- Needed: something that brings a tipped stop lever upright again and covers the slot it stands in, on the base of a foundry robot.
- Datum: the lever's middle plane and centre line, on the flat top of its iron boss.
- The boss top reaches 37 mm to one side of the plane and 41 mm to the other, and 98 mm each way along the tipping direction.
- The slot's mouth in it is 32 × 144 mm.
- The lever passes through it, 30 mm thick and 104 mm wide there. It pivots 63 mm below the boss top and tips 16° either way, until it lies on the end of the slot.
- The lever weighs 5.7 kg, with its centre of mass 100 mm above the pivot, so it falls over by itself.
- Oil, water and grit. 400 a year.

At 16° the lever's weight turns it over with 5.7 × 9.81 × 0.1 × sin 16° = 1.5 Nm. At the boss top, 63 mm above the pivot, 25 N rights it. Rubber round the lever can give that, with no spring or hinge to clog.

The collar is a boot moulded in nitrile, which stands the oil. A flat sheet with a window for the lever won't do. When the lever tips, its edge moves 20 mm at the boss top and comes to lie on the slot's end, so the 20 mm of free rubber ahead of it is left no room. Glued down 1 mm beside the lever's faces, that rubber can't slip aside either: it is nipped or torn, and then no longer rights the lever.

So the rubber stands clear of the slot. On a 6 mm foot, a sleeve 3 mm thick rises from 4 mm outside the slot's mouth to a lip round the lever, 40 to 50 mm above the boss. The lever tapers there from 98 to 93 mm; the lip is moulded 1 mm shorter, and is glued to it. A new lever therefore needs a new boot.

At 16° the sleeve's wall behind the lever is stretched from 45 to 72 mm. It pulls some 101 mm from the pivot, where 15 N rights the lever, and 30 × 3 mm of nitrile gives well over that at such a stretch. The wall ahead of the lever is left only 17 mm, so both end walls are moulded with a 5 mm bow outward, to fold away from the slot and not into it. The bow gives each wall 1.2 mm of slack, which lets the lever lean by less than 1°.

The foot's outline of 70 × 180 mm leaves 14 to 16 mm of land all round the sleeve's opening for glue, and stays inside the boss. R10 corners are less apt to peel. A flat collar could be cut from sheet on a steel-rule die; the boot needs a mould, which 400 a year will bear. It narrows upward inside and out, so the mould needs no slides.

CAD program (build123d, mm):

```python
"""Stop collar."""

import math
from build123d import *

def box(u0, u1, v0, v1, r=0):
    return [(u0, v0, r), (u1, v0, r), (u1, v1, r), (u0, v1, r)]


def centred(size, r=0, centre=(0, 0)):
    return box(centre[0] - size[0] / 2, centre[0] + size[0] / 2, centre[1] - size[1] / 2, centre[1] + size[1] / 2, r)


LEVER_THICK = 30
COLLAR, COLLAR_THICK = box(-34, 36, -90, 90, 10), 6  # the foot, glued to the boss
# The boot's outside and inside: height above the boss, size, corner radius. Its walls bow outward, and its lip is 1 shorter than the tapering lever and glued to it.
LEVER_BOOT = ((0, (46, 164), 7), (26, (46, 141), 7), (40, (37, 106), 3.5), (50, (37, 100), 3.5))
LEVER_BOOT_ROOM = ((0, (40, 152), 4), (COLLAR_THICK, (40, 152), 4), (24, (40, 136), 4), (40, (LEVER_THICK, 96.5), 0.5), (50, (LEVER_THICK, 91.5), 0.5))


def plan(z=0):
    return Plane.XY.offset(z)


def outline(plane, corners):
    """A sketch from corners (u, v) or (u, v, radius)."""
    points, bends = [Vector(*c[:2]) for c in corners], []
    for k, (p, corner) in enumerate(zip(points, corners)):
        r = corner[2] if len(corner) > 2 else 0
        back, ahead = (points[k - 1] - p).normalized(), (points[(k + 1) % len(points)] - p).normalized()
        half = math.radians(back.get_angle(ahead)) / 2
        bends.append([p + back * (r / math.tan(half)), p + (back + ahead).normalized() * (r / math.sin(half) - r), p + ahead * (r / math.tan(half))] if r else [p])
    edges = []
    for bend, after in zip(bends, bends[1:] + bends[:1]):
        if len(bend) > 1:
            edges.append(Edge.make_three_point_arc(*bend))
        if (after[0] - bend[-1]).length > 1e-6:
            edges.append(Edge.make_line(bend[-1], after[0]))
    return plane.location * Face(Wire(edges))


with BuildPart() as collar:
    extrude(outline(plan(), COLLAR), amount=COLLAR_THICK)
    loft([outline(plan(z), centred(size, r)) for z, size, r in LEVER_BOOT], ruled=True)
    loft([outline(plan(z), centred(size, r)) for z, size, r in LEVER_BOOT_ROOM], ruled=True, mode=Mode.SUBTRACT)

result = collar.part
```
